- Rear corner upright in the frame of a kettle's pedestal. One design serves all four rear corners.
- Datum: the top of the base rail, 50.8 mm wide, on which the post stands with its rear face flush. The deck or top frame lies at 778.2 mm.
- The rear face takes M5 screws on its centre line: rear panel at 44.2, 384.2 and 724.2 mm, lid at 768.2, and at one corner a water pipe's bracket at 669.2.
- The panels lie flat on this face, so nothing may stand out of it.
- Load: up to 3 kN along the post, from the lifting arm above.
- Stay within the rail's width.
- Hosed down daily; steam and detergent.
- 480 a year.

The post needs a flat rear face, screw threads in it and little strength. Square 304 tube, 38.1 x 2.5, gives all three from a saw cut: 3 kN on about 327 mm² at a screw hole is 9 MPa.

A 2.5 mm wall would hold only three turns of an M5 thread, so each screw gets a flush rivet nut in a 7 mm hole. The holes go through the rear wall only, and the tube's 33 mm inside leaves room for the nuts.

All five holes are drilled in every post, although the bracket's is used at one corner. That keeps one piece and one drilling set-up for all four places. The top hole sits 10 mm below the sawn end, which leaves 6.4 mm of tube above it.

The length is 778.2 mm with both ends square, ready to weld to rail and deck.

The model, in OpenSCAD:

```openscad
// Rear post.

$fn = 96;

SKIN = 1.52;
THICK = 9.53;
RIVET_NUT = [5, 7, 12];
UNDER = 65;
TOP = 905;
RAIL = 50.8;
POST = 38.1;
POST_WALL = 2.5;
TUBE_R = 4;
RAIL_TOP = UNDER + RAIL;
DECK_Z = TOP - SKIN - THICK;
PANEL_Z = [160, 500, 840];
LID_SCREW_Z = 884;
TAP_SCREW_Z = [785, PANEL_Z[2]];

eps = 0.01;

module oblong(a, b, r) {
    offset(r = r)
        square([a - 2 * r, b - 2 * r], center = true);
}

module square_tube(size, wall) {
    difference() {
        oblong(size, size, TUBE_R);
        oblong(size - 2 * wall, size - 2 * wall, TUBE_R - wall);
    }
}

module post() {
    difference() {
        linear_extrude(height = DECK_Z - RAIL_TOP)
            square_tube(POST, POST_WALL);
        for (z = concat(PANEL_Z, [TAP_SCREW_Z[0], LID_SCREW_Z]))
            translate([0, POST / 2 + eps, z - RAIL_TOP])
                rotate([90, 0, 0])
                    cylinder(d = RIVET_NUT[1], h = 2 * POST_WALL + eps);
    }
}

post();
```
